Upper skin and tip of a tailless racer's right wing; 5,000 a year. X aft from the nose, Y outboard, Z up from the chord plane, in mm.
- Root: pod half widths 56 (X 62), 39 (X 174), 22 (X 243).
- A lower panel closes it on Z 0.
- On Z 0: a 5 spar from X 126, Y 62 to X 303, Y 380; sockets of 7 (X 156, to Y 100) and 9 (X 212, to Y 200); ribs 2 thick at Y 94 and 194, 11 and 13 high; a tongue 18 × 2 at X 172, to Y 80.
- Elevon: Y 127.5 to 386, hinged from X 280, swept 21.4°, on three leaves 12 × 1.
- Servo 23 × 12 × 24, shaft at X 262, Y 252, 62 ahead of the hinge, removable from above with cover and lead; its plug lies at X 228.
- Lift 65 N at 20 g, carried by the carbon.
- Balance at X 172; steady in yaw without a tail.
- Half span at most 475.

Carbon takes the bending, so the skin has to hold its shape and survive knocks. I steam-mould it solid in expanded polypropylene, with beds for the carbon, ribs and tongue.

Sweep does the tail's work. With 32 degrees at the leading edge the wing's mean quarter-chord lies behind the balance point. The section is symmetric and about 10% thick, which buries the 9 mm socket. The trailing edge is 3 mm thick, the least that moulds in foam.

For yaw, the tip turns up into a fin about 50 mm high, through a bend of 14 mm radius. It leans 19 degrees outward, so it draws from the tool with the skin and needs no joint.

The lower panel's seam lies 11 mm behind the leading edge, which stays one unbroken piece where it hits things. Servo pocket, plug well and the 2 mm lead slit open upward: the servo and its lead lift out without opening the wing.

The part in CadQuery (millimetres):

```python
"""Right wing shell."""

import math
import cadquery as cq

RIGHT = 1
UPPER = 1
FOAM_DRAFT = 1.5
GLUE = 0.1  # bond line
PLY = 2
NOSE_X, TAIL_X = 4.5, 298
POD = [
    (NOSE_X, 36, -10, 19, 3.5),
    (10, 47, -18.5, 27, 3.5),
    (26, 53.5, -25, 33, 3.5),
    (62, 56, -28.5, 37.5, 3.5),
    (108, 52, -29, 38, 3.4),
    (174, 39, -26.5, 34, 3),
    (243, 22, -23, 27.5, 2.4),
    (268, 19.3, -20.5, 24.5, 2.3),
    (TAIL_X, 17.7, -18, 21, 2.2),
]
LEAD_X, LEAD_SWEEP = 29.5, 32  # the leading edge, produced to the centre plane
KINK_Y, TRAIL_SWEEP = 63, 19.5  # the trailing edge is straight inboard of the kink
WING_THICKNESS = 0.094  # share of the chord
EDGE = 3  # the trailing edge is as thin as moulded foam can be
ROOT_Y, ROOT_GAP, ROOT_NICK = 10, 0.2, 2.5
TAIL_RELIEF = 0.6  # the gap opens aft, so that the wing never bears on the pod's aft end
BEND_Y, BEND_R, FIN_CANT = 386.5, 14, 71
FIN = [(12, 281, 416, 12), (19, 290, 417.5, 10.5), (38, 314, 419, 8.2), (57, 337, 420, 6.5)]
FIN_CAP = 2
PANEL_INSET, PANEL_TIP_Y, PANEL_CORNER_R = 11, 393.5, 20
JOINERS = [(156, 6, 200), (212, 8, 400)]  # X, diameter, length
SOCKET_WALL = 0.5
END_PLAY = 0.5
SPAR_D = 5
SPAR_SHARE = 0.25
SPAR_Y = (62, 380)
RIB_INSET, RIB_WEB = 6, 2  # a plywood rib ties the spar to the outer end of each socket
LOCK_X = 172
TONGUE_W = 18
TONGUE_Y = (2.5, 80)
ELEVON_X, ELEVON_Y, HINGE_SWEEP = 280, (127.5, 386), 21.4
ELEVON_GAP = 2
HINGE_GAP, HINGE_BEVEL = 0.8, 12
HINGE_V = (-98, 21, 140)
LEAF_L = 14
LEAF_W = 12
LEAF_T = 1
KNUCKLE_D = 3.5
HORN_X = 333.5
HORN_Y = 233
SERVO_U, SERVO_V, SERVO_W = -62, -8.5, 1.6
SERVO_L = 23
SERVO_T = 12
SERVO_H = 24
LUG_SPAN = 32
LUG_T = 2
LUG_Y = -9
ARM_R = 10
ARM_Y = 4.6
COVER_U = (-89, -46)
COVER_V = (-36, 8)
LEAD_X_AT_ROOT, SLIT_W, SLIT_Z, WELL_END_Y = 228, 2, 3, 46  # the servo lead is pressed into a slit in the wing's top, and its plug lies in a well at the root
PLUG_W = 7.8
COVER_W = SERVO_W + SERVO_T / 2
ARM_V = SERVO_V + ARM_Y


def tan(degrees):
    return math.tan(math.radians(degrees))


def polar(radius, degrees):
    return radius * math.cos(math.radians(degrees)), radius * math.sin(math.radians(degrees))


def fair(rows, at):
    """The row at any first value, on smooth curves that pass through the rows and never overshoot them."""
    rates = [[(v - u) / (b[0] - a[0]) for u, v in zip(a, b)] for a, b in zip(rows, rows[1:])]
    slopes = [rates[0], *([2 * p * q / (p + q) if p * q > 0 else 0 for p, q in zip(a, b)] for a, b in zip(rates, rates[1:])), rates[-1]]
    k = min(max(sum(row[0] <= at for row in rows) - 1, 0), len(rows) - 2)
    step = rows[k + 1][0] - rows[k][0]
    t = (at - rows[k][0]) / step
    return [(1 + 2 * t) * (1 - t) ** 2 * a + t * (1 - t) ** 2 * step * p + t * t * (3 - 2 * t) * b + t * t * (t - 1) * step * q
            for a, b, p, q in zip(rows[k], rows[k + 1], slopes[k], slopes[k + 1])][1:]


def spaced(start, end, count):
    return [start + (end - start) * k / (count - 1) for k in range(count)]


def pod_row(x):
    """Half width, belly, crown and fullness at X. Faired over the root of the distance, which rounds the nose."""
    return fair([(math.sqrt(row[0] - NOSE_X), *row[1:]) for row in POD], math.sqrt(x - NOSE_X))


def lead_x(y):
    return LEAD_X + y * tan(LEAD_SWEEP)


def trail_x(y):
    return TAIL_X + (y - KINK_Y) * tan(TRAIL_SWEEP)


def half_thickness(share, thickness, edge=EDGE):
    """The NACA four-digit section at a share of its chord, opened to a blunt trailing edge."""
    return 5 * thickness * (0.2969 * share**0.5 - 0.126 * share - 0.3516 * share**2 + 0.2843 * share**3 - 0.1036 * share**4) + share * edge / 2


def aerofoil(plane, lead, trail, thickness, squeeze=1.0):
    points = [plane.toWorldCoords((lead + (trail - lead) * t * t, math.copysign(squeeze * half_thickness(t * t, thickness), t))) for t in spaced(1, -1, 21)]
    return cq.Wire.assembleEdges([cq.Edge.makeSpline(points, parameters=list(range(21))), cq.Edge.makeLine(points[-1], points[0])])


def wing_section(y):
    lead, trail = lead_x(y), max(trail_x(y), TAIL_X)
    plane = cq.Plane((0, y, 0), (1, 0, 0), (0, -1, 0))
    return aerofoil(plane, lead, trail, WING_THICKNESS * (trail_x(max(y, KINK_Y)) - lead_x(max(y, KINK_Y))))


def fin_section(run, squeeze=1.0, shorter=0.0):
    """The section at a length along the tip's bend and on up the fin."""
    flat = [(s, lead_x(BEND_Y + s), trail_x(BEND_Y + s), WING_THICKNESS * (trail_x(BEND_Y + s) - lead_x(BEND_Y + s))) for s in (-5, 0)]
    lead, trail, thickness = fair(flat + FIN, run)
    angle = min(math.degrees(run / BEND_R), FIN_CANT)
    (cos, sin), straight = polar(1, angle), run - BEND_R * math.radians(angle)
    origin = (0, BEND_Y + BEND_R * sin + straight * cos, BEND_R * (1 - cos) + straight * sin)
    return aerofoil(cq.Plane(origin, (1, 0, 0), (0, -cos, -sin)), lead + shorter, trail, thickness, squeeze)


def wing_skin():
    """The right wing with its fin, from inside the pod to the tip."""
    top = FIN[-1][0]
    return (
        cq.Workplane(obj=cq.Solid.makeLoft([wing_section(y) for y in (ROOT_Y, KINK_Y, BEND_Y)], True))
        .union(cq.Solid.makeLoft([fin_section(run) for run in spaced(0, top, 15)]))
        .union(cq.Solid.makeLoft([fin_section(top), fin_section(top + 0.7 * FIN_CAP, 0.8, 3), fin_section(top + FIN_CAP, 0.4, 8)]))
    )


def drafted(outline, start, end, draft=FOAM_DRAFT):
    """An outline in plan, raised from the height start to end. It narrows on the way."""
    return (
        cq.Workplane(obj=outline.translate(cq.Vector(0, 0, start)))
        .toPending()
        .extrude(end - start, taper=draft)
        .val()
    )


def pocket(x, y, length, width, mouth, floor, radius=0.0, draft=FOAM_DRAFT):
    """A drafted pocket or post between two heights, length by width at its floor."""
    grow = abs(floor - mouth) * tan(draft)
    outline = cq.Sketch().rect(length + 2 * grow, width + 2 * grow)
    if radius:
        outline = outline.vertices().fillet(radius + grow).reset()
    return (
        cq.Workplane(cq.Plane((x, y, mouth), (1, 0, 0), (0, 0, floor - mouth)))
        .placeSketch(outline)
        .extrude(abs(floor - mouth), taper=draft)
        .val()
    )


def rod(start, end, diameter):
    along = cq.Vector(end) - cq.Vector(start)
    return cq.Solid.makeCylinder(diameter / 2, along.Length, cq.Vector(start), along)


def hinge_x(y):
    return ELEVON_X + (y - ELEVON_Y[0]) * tan(HINGE_SWEEP)


HORN_U = (HORN_X - hinge_x(HORN_Y)) * math.cos(math.radians(HINGE_SWEEP))


def hinge_axes(side=RIGHT):
    back_x, back_y = polar(HORN_U, -HINGE_SWEEP)
    return cq.Location(cq.Vector(HORN_X - back_x, side * (HORN_Y - back_y), 0), cq.Vector(0, 0, 1), -side * HINGE_SWEEP)


def behind_hinge(apex, bevel):
    """All that lies aft of a V along the hinge line."""
    behind = (
        cq.Workplane("XZ", origin=(0, 220, 0))
        .polyline([(apex, 0), (apex + 15 * tan(bevel), -15), (90, -15), (90, 15), (apex + 15 * tan(bevel), 15)])
        .close()
        .extrude(440)
    )
    return behind.val().moved(hinge_axes())


def between_ends(inner, outer, draft):
    """All that lies between two ribs, which are drafted from the chord plane."""
    lean = 15 * tan(draft)
    return (
        cq.Workplane("YZ")
        .polyline([(inner, 0), (inner + lean, -15), (outer - lean, -15), (outer, 0), (outer - lean, 15), (inner + lean, 15)])
        .close()
        .extrude(450)
        .val()
    )


def elevon_bay():
    return behind_hinge(-HINGE_GAP / 2, -HINGE_BEVEL).intersect(
        between_ends(ELEVON_Y[0] - ELEVON_GAP, ELEVON_Y[1] + ELEVON_GAP, -FOAM_DRAFT)
    )


def pod_side(side):
    """The pod's room in the wing root. Its wall leans in with the pod's, and the leading edge is nicked."""
    nick = lead_x(POD[3][1]) + 2 * ROOT_NICK
    flank = [(x, pod_row(x)[0] + ROOT_GAP + TAIL_RELIEF * ((x - nick) / (TAIL_X - nick)) ** 2) for x in spaced(nick, TAIL_X, 20)]
    lean = cq.Vector(0, -tan(FOAM_DRAFT), side)
    outline = (
        cq.Workplane("XY", origin=(lean * -15).toTuple())
        .spline(flank)
        .lineTo(TAIL_X + 5, flank[-1][1])
        .lineTo(TAIL_X + 5, -5)
        .lineTo(20, -5)
        .lineTo(20, flank[0][1] + ROOT_NICK)
        .lineTo(nick - 2 * ROOT_NICK, flank[0][1] + ROOT_NICK)
        .close()
    )
    return cq.Solid.extrudeLinear(cq.Face.makeFromWires(outline.val()), lean * 30)


def panel_plan(grow):
    bay_end = ELEVON_Y[1] + ELEVON_GAP
    corner = (lead_x(PANEL_TIP_Y) + PANEL_INSET, PANEL_TIP_Y, 0)
    outline = cq.Wire.makePolygon(
        [
            cq.Vector(LEAD_X + PANEL_INSET, 0, 0),
            cq.Vector(hinge_x(0), 0, 0),
            cq.Vector(hinge_x(bay_end), bay_end, 0),
            cq.Vector(hinge_x(bay_end), PANEL_TIP_Y, 0),
            cq.Vector(*corner),
        ],
        close=True,
    )
    rounded = cq.Workplane(obj=outline).vertices(cq.selectors.NearestToPointSelector(corner)).vals()
    return outline.fillet2D(PANEL_CORNER_R, rounded).offset2D(grow, "intersection")[0]


def spar_x(y):
    return lead_x(y) + SPAR_SHARE * (trail_x(y) - lead_x(y))


def spar_ends():
    return [cq.Vector(spar_x(y), y, 0) for y in SPAR_Y]


def socket_span(joiner):
    """A joiner's socket runs from just inside the root to past the joiner's end."""
    x, diameter, length = joiner
    return math.ceil(pod_row(x - diameter / 2 - SOCKET_WALL)[0] + 0.5), length / 2 + END_PLAY


def rib_y(joiner):
    return joiner[2] / 2 - RIB_INSET


def rib_size(joiner):
    """The rib at that joiner: its middle X, its length and its height."""
    x, diameter, _ = joiner
    half = diameter / 2 + SOCKET_WALL + RIB_WEB
    front, back = spar_x(rib_y(joiner)) - SPAR_D - RIB_WEB, x + half + 1
    return (front + back) / 2, back - front, 2 * half


def rib_beds(side):
    sizes = [(rib_y(joiner), *rib_size(joiner)) for joiner in JOINERS]
    return [pocket(x, y, length + 2 * GLUE, PLY + 2 * GLUE, -side, side * (height / 2 + GLUE)) for y, x, length, height in sizes]


def hinge_beds(side, leaf_way):
    """The halves of the leaf pockets, and the room for the knuckles."""
    leaves = [pocket(leaf_way * LEAF_L / 2, v, LEAF_L + 2 * GLUE, LEAF_W + 2 * GLUE, -side, side * LEAF_T / 2) for v in HINGE_V]
    knuckles = [rod((0, v - LEAF_W / 2 - 0.5, 0), (0, v + LEAF_W / 2 + 0.5, 0), KNUCKLE_D + 0.8) for v in HINGE_V]
    return [bed.moved(hinge_axes()) for bed in leaves + knuckles]


def carbon_beds():
    start, end = spar_ends()
    more = (end - start).normalized() * END_PLAY
    sockets = [rod((joiner[0], ROOT_Y, 0), (joiner[0], socket_span(joiner)[1], 0), joiner[1] + 2 * SOCKET_WALL + GLUE) for joiner in JOINERS]
    return [rod(start - more, end + more, SPAR_D + GLUE), *sockets]


SERVO_MID_U = SERVO_U + SERVO_T / 2 - SERVO_L / 2


def servo_pocket(mouth, floor):
    """For the case, its lugs, and the swing of the arm."""
    return [part.moved(hinge_axes()) for part in (
        pocket(SERVO_MID_U, SERVO_V - SERVO_H / 2, SERVO_L + 2 * GLUE, SERVO_H + 2 * GLUE, mouth, floor),
        pocket(SERVO_MID_U, SERVO_V + LUG_Y, LUG_SPAN + 1, LUG_T + 0.6, mouth, floor),
        pocket(SERVO_U - 2, ARM_V, 2 * ARM_R + 8, 11, mouth, floor, 1),
    )]


def lead_corner():
    """Where the servo lead, which leaves the case along the hinge, turns toward the root."""
    start = cq.Vector((hinge_axes() * cq.Location(cq.Vector(SERVO_MID_U, SERVO_V - SERVO_H, 0))).toTuple()[0])
    return start, cq.Vector(LEAD_X_AT_ROOT, start.y - (start.x - LEAD_X_AT_ROOT) / tan(HINGE_SWEEP), 0)


def lead_slit():
    """Open to the top from the servo to the root, so that the lead is laid in and lifted out."""
    start, corner = lead_corner()
    run = (start - corner).Length
    return [pocket(SERVO_MID_U, SERVO_V - SERVO_H - run / 2, SLIT_W, run + 1, 12, SLIT_Z).moved(hinge_axes()),
            pocket(LEAD_X_AT_ROOT, (corner.y + WELL_END_Y) / 2, SLIT_W, corner.y - WELL_END_Y + 1, 12, SLIT_Z),
            pocket(LEAD_X_AT_ROOT, WELL_END_Y / 2, PLUG_W + 2 * GLUE, WELL_END_Y, 12, -0.5, 1)]


def wing_outside():
    cover = (sum(COVER_U) / 2, sum(COVER_V) / 2, COVER_U[1] - COVER_U[0] + 4 * GLUE, COVER_V[1] - COVER_V[0] + 4 * GLUE)
    wing = wing_skin().cut(elevon_bay()).cut(pocket(*cover, 12, COVER_W, 3).moved(hinge_axes()))
    for room in servo_pocket(12, -0.5) + lead_slit():
        wing = wing.cut(room)
    return wing


def wing_rooms():
    depth = 13
    return [
        drafted(panel_plan(GLUE + depth * tan(FOAM_DRAFT)), -depth, 0),
        pod_side(UPPER),
        *carbon_beds(),
        pocket(LOCK_X, TONGUE_Y[1] / 2, TONGUE_W + 2 * GLUE, TONGUE_Y[1] + 2 * GLUE, -1, PLY + GLUE),
        *hinge_beds(UPPER, -1),
        *rib_beds(UPPER),
    ]


def make_right_wing_shell():
    wing = wing_outside()
    for room in wing_rooms():
        wing = wing.cut(room)
    return wing


result = make_right_wing_shell()
```
